A sling hook takes hold here, at each side of a transformer case of 151 kg.

- The hook needs a 25 mm opening, clear above the lid. The lid's top is 773 mm above the floor.
- The part bolts to the case wall with two M10 bolts, 606 and 676 mm high. Washers 2.5 mm thick hold it off the wall.
- The lid's edge stands 2 mm proud of that wall. Its flat face ends 770 mm high, where a rounded corner begins.
- Pull: 2,100 N, upward and inward at 45 degrees, which is twice the weight shared by two slings. The part may lean on the lid.
- Top no higher than 900 mm.
- Needed: 2,000 a year. It stays on the unit, in damp air.

A flat bar is enough: the washers carry it past the lid's edge with 0.5 mm to spare, so it needs no joggle. I cut it by laser from 5 mm S355, tumble off the burrs and powder-coat it.

The bar is 50 mm wide and 230 mm long, its top 816 mm high. The 25 mm hole is centred 22 mm below the top, which leaves 8.5 mm between hole and lid.

Bending over the lid's edge decides the section. The inward part of the pull is 1,480 N, acting at the hole's upper edge, 36.5 mm above the lid's flat face. That gives 54 Nm, and 54,000/(50 x 25/6) = 260 MPa, plus 6 MPa of tension. S355 holds this; S235 would yield, and so would S355 at 4 mm, with about 405 MPa. Two 11 mm holes take the bolts, and the corners are rounded to 3 mm for hands and slings.

The model, in build123d:

```python
"""Lifting eye, lying on the face that is toward the case. Y points up; y = 0 is the top edge, 816 mm above the floor."""

from build123d import *

PLATE = 3
CLEAR = {6: 8, 8: 9, 10: 11}  # clearance holes by thread
EYE_W = 50
EYE_T = 5
EYE_R = 3
EYE_HOLE, EYE_HOLE_DROP = 25, 22
EYE_L, EYE_BOLT_DROPS = 230, (140, 210)
Z = Vector(0, 0, 1)
EYE_HOLES = [((0, -EYE_HOLE_DROP, 0), Z, EYE_HOLE)] + [((0, -drop, 0), Z, CLEAR[10]) for drop in EYE_BOLT_DROPS]


def facing(point, way):
    return Plane(point, z_dir=way).location


def pierce(holes):
    """Cuts holes through one wall of the piece that is being built."""
    for point, way, d in holes:
        with Locations(facing(point, way)):
            Cylinder(d / 2, 4 * PLATE, mode=Mode.SUBTRACT)


with BuildPart() as eye:
    with BuildSketch():
        RectangleRounded(EYE_W, EYE_L, EYE_R, align=(Align.CENTER, Align.MAX))
    extrude(amount=EYE_T)
    pierce(EYE_HOLES)

result = eye.part
```
